- Closes the gap under the rim of a hot plate at the table's end, and leads molten indium outward into a trough. The indium may not meet copper, zinc or paint.
- Distances are outward from the frame's end face, heights from the bed's top.
- Plate rim: underside at 90, edge at 0 when cold and 14 when at 300 °C. A groove in its underside, up to 100, runs from 4 to 28 behind the edge and moves with it. Levelling shifts the plate 3 up or down.
- Trough: catches whatever falls between 2 and 165 out.
- Fixing: M5 threads in a pan's flange, height 12, at 0 and 550 each side of the centreline.
- At the corners it meets side bands of matching section on frame faces 600 from the centreline. Corner pieces are held by M5 screws 603 from the centreline, height 63.5.
- 40 a year.

Indium must land on this part hot or cold, so its top has to reach past the rim's furthest travel of 14. I bring it 25 out. From there it slopes up inward, 7 in 33, so the metal runs outward and drops into the trough.

To stop anything creeping inward, the sheet ends in an upstand inside the plate's groove, 8 behind the frame's face. Cold, the rim's lip is 4 from it; hot, the groove's inner wall is still over 4 away. Its top at 97 overlaps the lip by 7 and leaves 3 under the groove's roof for levelling.

The section is one 1.5 stainless sheet with four folds of radius 3. Its ends are mitred to meet the side bands. The 6.5 holes for M5 screws let the stainless grow. Clinch nuts in the outer wall take the corner pieces, and their holes are drilled in a jig after folding.

CAD program (FreeCAD, mm):

```python
"""Band end."""

import math
import FreeCAD as App
import Part
from FreeCAD import Vector

WIDTH = 1200
SHEET, FOLD_R = 1.5, 3  # the sheet's thickness, and the inside radius of all four folds
BAND_OUT, BAND_LOW, BAND_HIGH = 25, 25, 78
BAND_TUCK, BAND_ROOT, BAND_TOP = 8, 85, 97  # an upstand behind the plate's drip lip; the jacks have 3 of room each way
BAND = [(SHEET, 0), (SHEET, BAND_LOW), (BAND_OUT, BAND_LOW), (BAND_OUT, BAND_HIGH), (-BAND_TUCK, BAND_ROOT), (-BAND_TUCK, BAND_TOP)]
BAND_SCREW_Y = (-550, 0, 550)
BAND_SCREW_H = 12
CLEAT_MID = 63.5
CLEAT_SCREW_OUT = 3
BAND_HOLE = 6.5
CLINCH = {4: (5.4, 7.9, 2), 5: (6.4, 8.7, 2), 6: (8.7, 11, 4)}


def holes(d, y0, y1, at):
    """Cylinders along Y between two levels, at points (x, z)."""
    return [Part.makeCylinder(d / 2, y1 - y0, Vector(x, y0, z), Vector(0, 1, 0)) for x, z in at]


def legs_of(path, t, r):
    """The flat legs of a folded section as (start, end, normal, degrees of the bend that follows).
    path is one face of the sheet in (y, z); the metal lies to its left; r is the inside radius."""
    points = [Vector(0, *p) for p in path]
    ways = [(b - a).normalize() for a, b in zip(points, points[1:])]
    turns = [0, *(math.atan2(u.cross(v).x, u.dot(v)) for u, v in zip(ways, ways[1:])), 0]
    setback = [(r + t if a > 0 else r) * math.tan(abs(a) / 2) for a in turns]
    return [(points[i] + way * setback[i], points[i + 1] - way * setback[i + 1], Vector(0, -way.z, way.y), math.degrees(turns[i + 1]))
            for i, way in enumerate(ways)]


def leg_ends(span, mitres, point, normal, t):
    """Where a leg begins and ends along X at a point of its section; a mitred end runs out at 45 degrees with y."""
    out = min(point.y, point.y + normal.y * t)
    return span[0] - mitres[0] * out, span[1] + mitres[1] * out


def strip(a, a0, a1, b, b0, b1):
    """A flat face between two lines along X: through a from a0 to a1, and through b from b0 to b1."""
    corners = [a + Vector(a0, 0, 0), a + Vector(a1, 0, 0), b + Vector(b1, 0, 0), b + Vector(b0, 0, 0)]
    return Part.Face(Part.makePolygon(corners + corners[:1]))


def folded(path, t, span, mitres, r):
    """Sheet folded about lines along X. span: (from, to) for all legs."""
    legs = legs_of(path, t, r)
    solids = []
    for i, (a, b, normal, turn) in enumerate(legs):
        a0, a1 = leg_ends(span, mitres, a, normal, t)
        b0, b1 = leg_ends(span, mitres, b, normal, t)
        solids.append(strip(a, a0, a1, b, b0, b1).extrude(normal * t))
        if turn:
            c0, c1 = leg_ends(span, mitres, legs[i + 1][0], legs[i + 1][2], t)
            x0, x1 = max(b0, c0), min(b1, c1)
            edge = strip(b, x0, x1, b + normal * t, x0, x1)
            centre = b + normal * (r + t if turn > 0 else -r)
            solids.append(edge.revolve(centre, Vector(math.copysign(1, turn), 0, 0), abs(turn)))
    return solids[0].multiFuse(solids[1:]).removeSplitter()


band = folded(BAND, SHEET, (-WIDTH / 2, WIDTH / 2), (1, 1), FOLD_R)
screws = holes(BAND_HOLE, 0, SHEET, [(y, BAND_SCREW_H) for y in BAND_SCREW_Y])
cleat_x = WIDTH / 2 + CLEAT_SCREW_OUT
clinches = holes(CLINCH[5][0], BAND_OUT - SHEET, BAND_OUT, [(-cleat_x, CLEAT_MID), (cleat_x, CLEAT_MID)])

result = band.cut(screws + clinches)
Part.show(result)
```
